For pushing and steering a 450 kg robot station on its castors.

- It stands on the flat end face of the cabinet, a 2 mm steel skin. Behind the skin are two 80 mm posts, centred 203 mm each side of the middle. The face has a hatch, whose opening reaches 195 mm each side of the middle and 1,053 mm above the floor. The face is flat out to 237 mm from the middle.
- Free band for it on that face: 979 to 1,076 mm above the floor, between an isolator and a row of buttons.
- It may stand out 120 mm at most. A gloved hand must fit behind it.
- Load: 500 N push or pull anywhere along the grip.
- Indoor use, handled daily during installation.
- 200 a year.

The skin alone would dent under 500 N, so the feet must land over the posts. I set the legs 430 mm apart: each 32 mm foot then covers 199 to 231 mm from the middle, inside the post's 163 to 243, and 4 mm clear of the hatch's opening. The post backs the skin only against a push. Against a pull, the skin must be plug-welded to each post through a 12 mm hole at the centre of the foot, before the tube goes on.

One tube bent twice into a U gives grip and legs without a joint. A 32 mm diameter suits a gloved hand. Taken as simply supported, 500 N at mid-span gives 54 N m; a 2.5 mm wall has 1.59 cm³, hence 34 MPa.

The centreline stands 86 mm out. That leaves 70 mm behind the grip and 102 mm overall. Centred 1,046 mm above the floor, the tube stays inside its band. The bends have a 50 mm radius, which leaves 36 mm of straight leg at each end. The S235 tube is welded to the skin and powder coated with the cabinet.

The model, in CadQuery:

```python
"""Handle. The origin lies on the skin's outer face, midway between the legs and 1,046 mm above the floor; x points into the cabinet, z up."""

import cadquery as cq

HANDLE_Y = 215
HANDLE_OUT = 86
HANDLE_D = 32
HANDLE_R, HANDLE_WALL = 50, 2.5

handle_path = (
    cq.Workplane("XY")
    .moveTo(0, -HANDLE_Y)
    .lineTo(-HANDLE_OUT + HANDLE_R, -HANDLE_Y)
    .tangentArcPoint((-HANDLE_OUT, -HANDLE_Y + HANDLE_R), relative=False)
    .lineTo(-HANDLE_OUT, HANDLE_Y - HANDLE_R)
    .tangentArcPoint((-HANDLE_OUT + HANDLE_R, HANDLE_Y), relative=False)
    .lineTo(0, HANDLE_Y)
)

handle = (
    cq.Workplane("YZ", origin=(0, -HANDLE_Y, 0))
    .circle(HANDLE_D / 2)
    .circle(HANDLE_D / 2 - HANDLE_WALL)
    .sweep(handle_path)
)

result = handle
```
